- Anchors one end of a switch's tension spring to a moving steel plate. Each unit has two, one at each end of the spring.
- The two plates face each other, 28.75 mm apart. The spring must pull in one plane between them, and the same part must fit both.
- Plates: 3 and 5 mm thick, each with a 12.2 mm hole. The part has to be fixed there for good, with nothing standing out behind.
- Spring: 3.4 mm wire, hooks 15.2 mm in inside diameter. They swivel on the part and must not slip off. Pull up to 440 N.
- On the 3 mm plate, the part also runs in a curved slot, 19 mm wide, in a fixed 2.5 mm sheet that lies 0.25 mm from the plate. The slot's ends stop it at each throw.
- Indoors, greased.
- 3,000 a year.

One part serves both plates if its groove sits half way between them. I put it 14.4 mm from the shoulder, half of 28.75 mm, so the spring pulls straight.

The body is 18 mm across. It runs in the 19 mm slot and meets its ends with its full diameter. The groove is 3.8 mm wide for the 3.4 mm wire and 8 mm across at its bottom, which lets the hook swivel. The rim beyond it, again 18 mm, is wider than the hook's 15.2 mm, so the spring cannot slip off.

A 12 mm tenon enters the plate by 1.5 mm. In the thinner plate this leaves 1.5 mm of depth for a plug weld, flush at the back. There the pull bends the post most: 440 x 14.4 / 170 = 37 MPa, which is low.

S355 welds well. Bright bar of 18 mm needs only groove and tenon turned before parting off. Zinc plating follows the weld.

CAD program (CadQuery, mm):

```python
"""Post."""

import cadquery as cq

POST_D, POST_LONG, GROOVE_D, GROOVE_AT, GROOVE_WIDE, TENON_D, TENON = 18, 18, 8, 14.4, 3.8, 12, 1.5

groove = (
    cq.Workplane("XY", origin=(0, 0, GROOVE_AT - GROOVE_WIDE / 2))
    .circle(POST_D / 2)
    .circle(GROOVE_D / 2)
    .extrude(GROOVE_WIDE)
)

post = (
    cq.Workplane("XY")
    .circle(POST_D / 2)
    .extrude(POST_LONG)
    .cut(groove)
    .union(cq.Workplane("XY").circle(TENON_D / 2).extrude(-TENON))
)

result = post
```
